A gel camera cabinet must stand on a 10° slope with its drawer hanging out in front. Its chamber's rear wall has to supply much of the balance. Positions are (x from the centreline, z above the bench), with y back from the front plate.

- Balance: at least 1.3 kg m about the front feet's leading edge (y 5, z 0), with the cabinet tilted 10° forward.
- It closes the chamber's rear at y 285, light-tight. The side walls' outer faces stand at x ±197.2 from the floor at z 93.2 up to z 540, then lean in to ±121.2 at the roof's top, z 741.2.
- The outer cover leaves 6 mm behind y 285.
- A magnet with an M4 stud sits on the inside at (150, 148). It holds the drawer with 45 N and stops it; the loaded drawer weighs about 9 kg.
- Cable tie mounts, inside, at (±130, 570).
- Damp air, 10 to 40 °C.
- Quantity: 1,500 a year.

The wall is needed anyway and stands about 280 mm behind the front feet's edge, so I put the balancing weight into its thickness instead of adding a ballast block.

It is steel, 3.42 mm thick. Its area is 0.240 m², so it weighs 0.240 x 3.42 x 7.85 = 6.4 kg. Its centre lies 282 mm behind the feet's edge and 401 mm up. Tilted by 10°, the lever is 282 cos 10° − 401 sin 10° = 208 mm, which gives 1.34 kg m. A 1.21 mm sheet would give only 0.47. The thickness still fits the 6 mm behind the chamber.

The same stiffness makes it a sound stop for the drawer, with a 5.4 mm hole for the magnet's pressed-in nut. Two more take the cable mounts.

The plate is flat and follows the chamber's outline, so it needs only laser cutting. It is spot welded on and powder coated black. Inside, 16 mm flanges of the walls and roof lap it and cover the seams between the spots. Black silicone then fills the gaps where the flanges stop short, at the eaves and the roof's corners, and the joint with the floor. Its long edges are broken by 0.3 mm, since it is heavy and lifted by hand.

The part in build123d (millimetres):

```python
"""Back plate."""

from build123d import *

CUT = Mode.SUBTRACT
T = 1.21
HEAVY = 3.42
BREAK = 0.3  # brushed off the edges of panels that a hand meets and that are too large to tumble
SHORT_EDGE = 20  # shorter edges, at the bends' ends, are brushed too but drawn square
PLINTH_TOP = 92
FLOOR = PLINTH_TOP + T
HALF, DEEP, EAVES, ROOF, ROOF_HALF = 196, 285, 540, 740, 120  # the chamber inside


def hand(points, side):
    return [(side * p[0], *p[1:]) for p in points]


def both(half):
    return half + hand(half, -1)[::-1]


def outline(points, grow=0):
    """A face through corners (x, y, radius); a point without a radius is the middle of an arc."""
    if sum(p[0] * q[1] - p[1] * q[0] for p, q in zip(points, points[1:] + points[:1])) < 0:
        points = points[:1] + points[:0:-1]
    ring = points + points[:1]
    wire = Wire([Edge.make_line(p[:2], q[:2]) if len(q) == 3 else Edge.make_three_point_arc(p[:2], q, ring[k + 2][:2])
                 for k, (p, q) in enumerate(zip(ring, ring[1:])) if len(p) == 3])
    face = Face(wire.offset_2d(grow, Kind.INTERSECTION) if grow else wire)
    for x, y, r in (p for p in points if len(p) == 3 and p[2]):
        face = face.fillet_2d(r + grow, [face.vertices().sort_by_distance((x, y, 0))[0]])
    return face


def slab(points, z0, z1, plane=Plane.XY, grow=0):
    return Solid.extrude(plane.offset(z0) * outline(points, grow), plane.z_dir * (z1 - z0))


def holes(places, d, long=16):
    return [p * Solid.make_cylinder(d / 2, long, Plane.XY.offset(-long / 2)) for p in places]


def sheet(parts, *cuts):
    """One blank: its panels and flanges, less the openings and holes."""
    with BuildPart() as part:
        add(parts)
        for cut in cuts:
            add(cut, mode=CUT)
    return part.part


def broken(blank, edge, t=T):
    """A blank with its cut edges broken on both sides; an edge of 0 leaves it as it is cut."""
    rim = [e for face in blank.faces() if any(abs(e.length - t) < 0.001 for e in face.edges()) for e in face.edges()]
    return blank.chamfer(edge, None, [e for e in rim if rim.count(e) == 1 and e.length > SHORT_EDGE]) if edge else blank


def seats(host):
    """The holes of what is pressed into a piece."""
    return [hole for name, (where, d) in PRESSED_IN.items() if where == host for hole in holes(PLACES[name], d, 8)]


P = PLACES = {name: [Pos()] for name in ("Plinth", "Socket panel", "Deck", "Front plate", "Right wall", "Left wall", "Roof", "Back plate", "Slider guide", "Mast", "Camera arm",
                                         "Camera channel", "Door plate", "Tray", "Drawer plate", "Cover", "Reflector", "UV glass", "Glass frame", "Glass pad", "Glass joint",
                                         "Sill rail", "Jamb plate", "Stay", "Stay bracket", "Front bead", "Rear bead", "Floor bead")}
PRESSED_IN = {  # the piece that each is pressed into, and its hole
    "Foot nut": ("Plinth", 8.7), "Plinth nut": ("Plinth", 5.4), "Earth stud": ("Plinth", 4), "Board standoff": ("Socket panel", 4.2), "Inlet nut": ("Socket panel", 4.2),
    "Shelf nut": ("Socket panel", 5.4), "Shelf mount": ("Socket panel", 5.4), "Panel stud": ("Socket panel", 4), "Clip standoff": ("Deck", 7.1), "Deck stud": ("Deck", 4),
    "Front nut": ("Front plate", 5.4), "Wall nut": ("Wall", 5.4), "Switch standoff": ("Right wall", 4.2), "Wall mount": ("Right wall", 5.4), "Roof nut": ("Roof", 5.4),
    "Back nut": ("Back plate", 5.4), "Back mount": ("Back plate", 5.4), "Mast nut": ("Mast", 5.4), "Knob nut": ("Camera arm", 8.7), "Guide stud": ("Camera arm", 6),
    "Door nut": ("Door plate", 4.2), "Stay stud": ("Stay", 4), "Drawer nut": ("Drawer plate", 4.2),
    "Tray nut": ("Tray", 5.4), "Cut-out nut": ("Tray", 4.2), "Tray mount": ("Tray", 5.4), "Reflector standoff": ("Tray", 7.1), "Tray stud": ("Tray", 4)}
edge = BREAK

result = sheet(broken(slab(both([(HALF + T, FLOOR, 0), (HALF + T, EAVES, 0), (ROOF_HALF + T, ROOF + T, 2)]), -DEEP - HEAVY, -DEEP, Plane.XZ), edge, HEAVY), seats("Back plate"))
```
